Wires up to 4.6 mm thick run along the top of a row of ten 18650 cells. The cans are live, and a chafed wire could short a group, so a barrier has to lie between them. The wires are taped down onto it.

Datum: the middle of the row, at the top of the cells; x along the cells, y along the row, in mm. The cells are 18.4 in diameter at 20.2 pitch, so the row ends at y ±100. Plastic holders wall the space in at x ±22.65, and strip tabs overhang them from x 23.4 outward. Two temperature sensors lie in the valleys at y -20.2 and y 60.6. Their thin leads must come up near x 12 with room to bend.

The cells reach 60 °C in use and more in a fault. One per module: 20,000 a year.

The sheet must resist chafing and a hot can, and must span the valleys between cells under taped wires. Vulcanised fibre does this better than a plastic film, as it is stiff and doesn't melt. I take it 0.25 mm thick with adhesive on one side, cut by a steel-rule die.

It measures 44 x 196 mm. That leaves 0.65 mm to each holder and covers the crests of all ten cells. Two windows, 8 mm across by 10 mm along the row, lie over the sensors' valleys at x 12 and let the leads up with room for their bend. They leave at least 6 mm of sheet to the edge, and all corners are rounded by 1 mm, so the sheet doesn't start to tear there.

CAD program (FreeCAD, mm):

```python
"""Cell barrier. Lies between the cells and all wires."""

import FreeCAD as App
import Part
from FreeCAD import Vector

FILM = 0.25
CELL_PITCH = 20.2
CELLS = 10
CELL_Y = [CELL_PITCH * (i - (CELLS - 1) / 2) for i in range(CELLS)]
BARRIER = (44, 196, FILM)
DIE_CUT_R = 1
SENSOR_CELLS = (8, 4)
SENSOR_Y = [CELL_Y[c - 1] + CELL_PITCH / 2 for c in SENSOR_CELLS]
HEAT_X = 12
LEAD_WINDOW, LEAD_WINDOWS = (8, 10), [(HEAT_X, y) for y in SENSOR_Y]


def rounded_box(width, length, thickness, x=0, y=0):
    box = Part.makeBox(width, length, thickness, Vector(x - width / 2, y - length / 2, 0))
    corners = [e for e in box.Edges if e.BoundBox.ZLength > thickness / 2]
    return box.makeFillet(DIE_CUT_R, corners)


def slab(width, length, thickness, window=None, places=()):
    part = rounded_box(width, length, thickness)
    if window:
        for x, y in places:
            part = part.cut(rounded_box(*window, thickness, x, y))
    return part


result = slab(*BARRIER, LEAD_WINDOW, LEAD_WINDOWS)
Part.show(result)
```
